- Closes the wiring recess on the back of a ceiling speaker and carries the cable's entry.
- Datum: the recess's centre, on the flat steel back.
- Opening to cover: 36 × 56 mm, corners 8 mm.
- Two 3.5 mm screws hold it, 23.5 mm either side of the centre across the short way.
- Other screw heads, 6.6 mm wide, sit 35.5 mm from the centre along the long way and must stay uncovered.
- Cable gland: M20 × 1.5 at the centre, 24 mm across flats, 7 mm of thread, with a 3 mm lock nut inside.
- It lies in the ceiling void and must be of metal or V-0 plastic.
- The installer removes it on a ladder; 30,000 are needed a year.

This is a flat lid, so a stamping in 1 mm DC01 steel does the job. It cannot burn, and with a 3 mm nut it uses only 4 mm of the gland's 7 mm thread.

The plate is 58 × 62 mm. Along the long way it overlaps the opening by 3 mm at each end and stops 1.2 mm short of the neighbouring screw heads. Across the short way it overlaps by 11 mm, which makes room for its own two 4.2 mm holes with 3.4 mm of metal outside them.

The 20.3 mm centre hole lets the M20 thread through. Corners of 14 mm radius leave no points to catch hands in the void. Stamping leaves a burr along the edges, which can cut, so the plates are tumbled to remove it before they are coated. All three holes and the outline are cut in one stroke, so they stay true to each other, and powder coat covers the cut edges.

The model, in CadQuery:

```python
"""Wiring cover."""

import cadquery as cq

SCREW_HOLE = 4.2
COVER_SCREW_X = 23.5
COVER_SIZE, COVER_CORNER, COVER_T = (58, 62), 14, 1
GLAND_HOLE = 20.3
COVER_SCREWS = [(-COVER_SCREW_X, 0), (COVER_SCREW_X, 0)]

cover = (
    cq.Workplane("XY")
    .rect(*COVER_SIZE)
    .extrude(COVER_T)
    .edges("|Z")
    .fillet(COVER_CORNER)
)
cover = cover.cut(cq.Workplane("XY").circle(GLAND_HOLE / 2).extrude(COVER_T))
cover = cover.cut(
    cq.Workplane("XY").pushPoints(COVER_SCREWS).circle(SCREW_HOLE / 2).extrude(COVER_T)
)

result = cover
```
